Behind a servo motor's hot end plate, a circuit board reads a spinning glass disc. This part carries the board, closes the disc in and slows the heat on its way to electronics rated for 125 °C.

From the seat on the end plate (z = 0), on the shaft's axis:
- End plate: round pilot 55.8 mm across and 3 mm high; a 3.2 mm hole, 4.5 mm deep, at (-30.5, 0); three M3 threads at radius 31.5 mm, at 30, 150 and 270 degrees.
- Board: 70 mm across, underside at z 17; 3.4 mm holes over the threads and 2.1 mm holes at (±30.5, 0). The same M3 screws clamp board and base, which are glued together beforehand.
- Glass disc: 50 mm across, z 13 to 14, up to 5000 rpm.
- The cap outside leaves a radius of 39 mm.

Make 3,000 a year. Board and base must lift off together over the disc.

The part has to insulate, stay stiff when hot and hold a sensor in place, so it is moulded in PPS with 40% glass.

It is a ring 17 mm high with a 2 mm wall. The 56 mm bore slips over the pilot with 0.2 mm of play and passes the glass disc with nearly 3 mm all round, so the whole reader lifts straight off.

Three 7.4 mm pillars, merged with the wall, take the screws. Above the bore's lead-in they keep at least 1.6 mm of plastic round each hole, close to the wall's own thickness, so they cool evenly. The clamping force goes straight down the pillars to the end plate.

One 3 mm peg below enters the plate's hole and sets the angle. Two 2 mm pegs on top place the board. Small ribs on the wall support the pegs.

Walls and holes taper by 0.7 degrees to leave the mould; only the 3 mm on the pilot is straight.

The part in build123d (millimetres):

```python
"""Encoder base. Its plastic keeps the end plate's heat from the board."""

import math
from build123d import *

LEAD_IN = 0.5
CLEAR = {3: 3.4, 4: 4.5, 6: 6.6}
DOWEL_D = 3
PEG_D = 2
PEG_H = 3
PLATE_BOSS_END = 15
BASE_SEAT = 12
BASE_BORE = 56
BASE_WALL = 2
BASE_H = 17
BASE_DRAFT = 0.7
BASE_SCREW_R = 31.5
BASE_SCREW_ANGLE = 30
PILLAR_D = 7.4
BASE_PEG_R = 30.5
BASE_RIB_D = 3.6


def polar(radius, angle):
    return radius * math.cos(math.radians(angle)), radius * math.sin(math.radians(angle))


def circle_of(radius, count, start=0):
    return [polar(radius, start + 360 * k / count) for k in range(count)]


def lean(height, angle):
    return height * math.tan(math.radians(angle))


def half_section(points):
    """A profile to revolve about z. A point is (r, z), or (r, z, radius of that corner)."""
    with BuildSketch(Plane.XZ) as profile:
        Polygon(*[p[:2] for p in points], align=None)
        for r, z, radius in (p for p in points if len(p) == 3):
            fillet(profile.vertices().sort_by_distance((r, z, 0))[0], radius)
    return profile.sketch


def on_rear(z, spots):
    return [Location((x, y, z)) for x, y in spots]


def on_front(z, spots):
    return [Location((x, y, z), (180, 0, 0)) for x, y in spots]


BASE_SCREWS, BASE_PEGS = circle_of(BASE_SCREW_R, 3, BASE_SCREW_ANGLE), circle_of(BASE_PEG_R, 2)

bore, pilot = BASE_BORE / 2, PLATE_BOSS_END - BASE_SEAT
with BuildPart() as base:
    with BuildSketch() as plan:
        Circle(bore + BASE_WALL)
        with Locations(*BASE_SCREWS):
            Circle(PILLAR_D / 2)
        with Locations(*BASE_PEGS):
            Circle(BASE_RIB_D / 2)
        fillet([v for v in plan.vertices() if math.hypot(v.X, v.Y) < bore + BASE_WALL + 0.01], 1)
    extrude(amount=BASE_H, taper=BASE_DRAFT)
    revolve(half_section([(0, 0), (bore + LEAD_IN, 0), (bore, LEAD_IN), (bore, pilot), (bore - lean(BASE_H - pilot, BASE_DRAFT), BASE_H), (0, BASE_H)]), Axis.Z, mode=Mode.SUBTRACT)
    with Locations(*BASE_SCREWS):
        Cone(CLEAR[3] / 2 + lean(BASE_H, BASE_DRAFT), CLEAR[3] / 2, BASE_H, align=(Align.CENTER, Align.CENTER, Align.MIN), mode=Mode.SUBTRACT)
    with Locations(*on_rear(BASE_H, BASE_PEGS)):
        Cone(PEG_D / 2, PEG_D / 2 - 0.06, PEG_H, align=(Align.CENTER, Align.CENTER, Align.MIN))
    with Locations(*on_front(0, BASE_PEGS[1:])):
        Cone(DOWEL_D / 2, DOWEL_D / 2 - 0.06, PEG_H, align=(Align.CENTER, Align.CENTER, Align.MIN))

result = base.part
```
